Spent gas leaves the top of a furnace head's exhaust hood upward and must turn 90° into a horizontal KF50 pipe. We need the piece between hood and flange, 240 a year.

Measure from the hood's flat top, on the axis of its 46 mm hole:

- The outlet axis is 143.5 mm up. The flange's seal face is 124.5 mm to the service side.
- The flange takes the end in a socket of 51.2 mm, 1.5 mm deep, whose floor lies 3.9 mm behind the seal face.
- A sheet bracket from the hood's back holds the piece between 42.5 and 44 mm up, and needs a straight, round surface there.
- Nothing may stand more than 215 mm above the hood. A second, parallel outlet runs 145 mm away.

It carries 50 slm of gas with silicon dioxide powder, at most 3 mbar below the room.

A single bent tube needs gas-tight welds only at its two ends, so the powder-laden gas meets no seam in the turn. I use 316L tube of 50.8 x 2.4 mm, mandrel bent and polished. It enters the 51.2 mm socket with 0.2 mm to spare all round, and its 46 mm bore matches the hole in the hood. At 50 slm the cold gas moves at 0.00083 m³/s / 0.00166 m² = 0.5 m/s, so the bend costs almost nothing of the 3 mbar.

The centreline radius is 76.2 mm, one and a half diameters. This leaves 67.3 mm of straight tube above the hood, enough for the bracket at 44 mm. With two diameters the bend would already start at 41.9 mm, below the bracket. The horizontal leg keeps 44.4 mm straight, so the end that enters the flange is nearly round.

Bending stretches the outer wall to about 2.4 / (1 + 25.4 / 76.2) = 1.8 mm, ample for this pressure.

CAD program (OpenSCAD, mm):

```openscad
// Elbow. The hood's flat top lies at z = 301 (HOOD_Z), with the axis of its hole on x = y = 0; x points to the service side.

$fn = 192;

SHEET = 1.5;
SHROUD_TOP = 212;
HOOD_H = 87.5;
HOOD_Z = SHROUD_TOP + HOOD_H + SHEET;
ELBOW_D = 50.8;
ELBOW_R = 76.2;
OUTLET_Z = 444.5;
OUTLET_X = 124.5;
ELBOW_WALL = 2.4;
KF_D = 75;
KF_RIM = 3;
KF_TAPER = 15;
KF_HUB = 57;
KF_SOCKET = 1.5;
KF_L = KF_RIM + (KF_D - KF_HUB) / 2 * tan(KF_TAPER);
ELBOW_END = OUTLET_X - KF_L + KF_SOCKET;

eps = 0.01;

// Round bar along the elbow's centre line, longer by extra at both ends
module run(d, extra = 0) {
    bend_z = OUTLET_Z - ELBOW_R;

    // riser
    translate([0, 0, HOOD_Z - extra])
        cylinder(d = d, h = bend_z - HOOD_Z + extra + eps);

    // bend
    translate([ELBOW_R, 0, bend_z])
        rotate([90, 0, 0])
            rotate([0, 0, 90])
                rotate_extrude(angle = 90)
                    translate([ELBOW_R, 0])
                        circle(d = d);

    // outlet
    translate([ELBOW_R - eps, 0, OUTLET_Z])
        rotate([0, 90, 0])
            cylinder(d = d, h = ELBOW_END - ELBOW_R + extra + eps);
}

module tube() {
    difference() {
        run(ELBOW_D);
        run(ELBOW_D - 2 * ELBOW_WALL, extra = 1);
    }
}

tube();
```
